A linear table needs 1,600 posts a year to hold its rubber end bumpers at the right distance from the end wall. Each post fits an M5 thread, 9.2 mm deep, in the wall's inner face, 27 mm from the table's centreline and 41.5 mm above the bed. The bumper on its other end is 17 mm in diameter and 17 mm long, with an M4 stud 8 mm long. At its travel limit the carriage's face is 65 mm from the wall, and it must meet the bumper 10 mm further on. A stray carriage pushes each post axially with up to 400 N. The head of a mounting screw, 10 mm across, lies 12.5 mm from the centreline below, and a straight key must reach it past the post.

The length follows from the stop: 65 − 10 − 17 = 38 mm from wall to bumper.

A 12 mm diameter begins 21 mm from the centreline, 3.5 mm clear of the screw head's edge, so the key goes straight down. The load is small for it. At the cross hole about 77 mm² remains, and 400 / 77 = 5 MPa. Aluminium 6061 is ample and turns quickly from bar.

The M5 stud is 8 mm long, so it cannot bottom in the 9.2 mm thread. A 3.8 mm relief behind the thread lets the shoulder seat flat on the wall, and the shoulder, not the thread, takes the blow. The other end has an M4 thread 10 mm deep for the bumper's 8 mm stud.

A round post gives a spanner no grip. A 3 mm cross hole at mid-length takes a tommy bar for tightening.

The part in FreeCAD (millimetres):

```python
"""Bumper post. An M5 stud below its shoulder, M4 for the bumper, and a cross hole for a tommy bar.

Drawn upright: the shoulder's face on the wall is z = 0, and in the table z runs level from the wall toward the carriage.
"""

import math
import FreeCAD as App
import Part
from FreeCAD import Vector

PY = Vector(0, 1, 0)
NZ = Vector(0, 0, -1)
PITCH = {2: 0.4, 2.5: 0.45, 3: 0.5, 4: 0.7, 5: 0.8, 6: 1}  # ISO 261 coarse threads
RUN_OUT = 2  # pitches of drilled hole under a blind thread
POINT = 140  # angle of a drill's point
TRAVEL = 450
OVERTRAVEL = 10  # from the limit to the bumper
BASE_L = 780
BUMPER_L = 17
POST_D, POST_STUD, POST_THREAD, POST_RELIEF, POST_BAR = 12, 8, 10, (3.8, 2), 3
CAR_L = 200
POST_L = BASE_L / 2 - TRAVEL / 2 - OVERTRAVEL - CAR_L / 2 - BUMPER_L


def bore(spot, way, d, depth):
    return Part.makeCylinder(d / 2, depth, spot, way)


def drill(spot, way, d, depth):
    """A blind hole that ends in the drill's point."""
    point = Part.makeCone(d / 2, 0, d / 2 / math.tan(math.radians(POINT / 2)), spot + way * depth, way)
    return bore(spot, way, d, depth).fuse(point)


def tap(spot, way, m, depth):
    """A blind thread with its drilled run-out."""
    return drill(spot, way, m - PITCH[m], depth + RUN_OUT * PITCH[m]).fuse(bore(spot, way, m, depth))


POST_EDGE = 0.5
POST_PROFILE = [(2.5 - POST_EDGE, -POST_STUD), (2.5, POST_EDGE - POST_STUD), (2.5, -POST_RELIEF[1]), (POST_RELIEF[0] / 2, -POST_RELIEF[1]),
                (POST_RELIEF[0] / 2, 0), (POST_D / 2, 0), (POST_D / 2, POST_L - POST_EDGE), (POST_D / 2 - POST_EDGE, POST_L)]

points = [Vector(x, 0, z) for x, z in [(0, -POST_STUD), *POST_PROFILE, (0, POST_L), (0, -POST_STUD)]]
post = Part.Face(Part.makePolygon(points)).revolve(Vector(0, 0, 0), Vector(0, 0, 1), 360)
post = post.cut(tap(Vector(0, 0, POST_L), NZ, 4, POST_THREAD))
post = post.cut(bore(Vector(0, -POST_D, POST_L / 2), PY, POST_BAR, 2 * POST_D))

result = post.removeSplitter()
Part.show(result)
```
